- Pin between a push link and a digging grab's shell.
- From the outside inward it passes a 45 mm plate, a 60 mm gap and a 25 mm plate, all with 50 mm bores.
- In the gap turns the link's eye, 48 mm wide, on two greased steel bushes 22 mm long. It swings nearly 100 degrees at every bite.
- Load on the eye: up to 98 kN when both shells bite evenly, and up to 195 kN when one shell alone takes the cylinder's whole push.
- A 10 mm keeper plate with a 44 mm hole sits on the outer end. It stops the pin from turning and creeping.
- An M10 × 1 grease nipple goes in the outer end, shielded from stones; grease must reach the eye's middle.
- The pin must come out sideways for service.
- 240 a year.

Two plates hold the pin and the eye loads it between them. Measured between the middles of plate and bush, the outer side takes 87 of the 195 kN on a lever of 39.5 mm: 87,000 × 39.5 / 12,200 = 282 MPa in bending, under half of the 650 MPa at which quenched and tempered 42CrMo4 of this thickness yields. The bushes then bear at 195,000 / (2 × 22 × 50) = 89 MPa, and in an even bite at 45 MPa.

Under soil and slow swinging, wear decides. The running length is induction-hardened and ground to 49.9 mm, for 0.1 mm of play. The outer end stays soft, because the keeper is welded to its 43.8 mm stub.

The body is 133 mm long: both plates, the gap, and 3 mm that stand out inside. A 4 mm taper on the inner end finds the bores.

The nipple sits in a well 14 mm deep in the stub. A 9 mm way leads inward to a 5 mm cross hole at the eye's middle, between the bushes. All of this is turned and drilled from bar.

The part in CadQuery (millimetres):

```python
"""Shell pin. z = 0 is its inner end, and z rises outward to the nipple's end."""

import cadquery as cq

PIN_D = 50
PIN_PLAY = 0.1
NIPPLE_WELL_D, NIPPLE_WELL_DEPTH, NIPPLE_TAP_DEPTH, GREASE_D, GREASE_CROSS_D = 20, 14, 9, 9, 5  # grease ways
STUB_D = 44
STUB_LENGTH = 14
DOUBLER_T = 45
CHEEK_T = 60
INNER_LUG_T = 25


def pin_outside(bore, length, stub=0, stub_length=0):
    d = bore - PIN_PLAY
    end = [(d, length), (stub, length), (stub, length + stub_length - 1), (stub - 2, length + stub_length)] if stub else [(d, length - 1.5), (d - 3, length)]
    return [(d - 4, 0), (d, 4), *end]


PIN_TIP = 3  # stands out of the last plate
SHELL_PIN_LENGTH = DOUBLER_T + CHEEK_T + INNER_LUG_T + PIN_TIP


def greased_pin(outside, grease_z):
    """A pin with a nipple's well in its outer end, and a way that comes out between its two bushes."""
    top, d = outside[-1][1], outside[1][0]
    half_section = [(0, 0), *[(d / 2, z) for d, z in outside], (0, top)]
    cross_way = cq.Workplane("YZ", origin=(0, 0, grease_z)).circle(GREASE_CROSS_D / 2).extrude(d)
    return (
        cq.Workplane("XZ")
        .polyline(half_section)
        .close()
        .revolve(360, (0, 0, 0), (0, 1, 0))
        # A well for a nipple, its M10 x 1 thread, and the way down a pin.
        .faces(">Z").workplane().hole(NIPPLE_WELL_D, NIPPLE_WELL_DEPTH)
        .faces(">Z").workplane().hole(10, NIPPLE_WELL_DEPTH + NIPPLE_TAP_DEPTH)
        .faces(">Z").workplane().hole(GREASE_D, top - grease_z + GREASE_CROSS_D)
        .cut(cross_way)
    )


SHELL_PIN = pin_outside(PIN_D, SHELL_PIN_LENGTH, STUB_D - 0.2, STUB_LENGTH), PIN_TIP + INNER_LUG_T + CHEEK_T / 2

result = greased_pin(*SHELL_PIN)
```
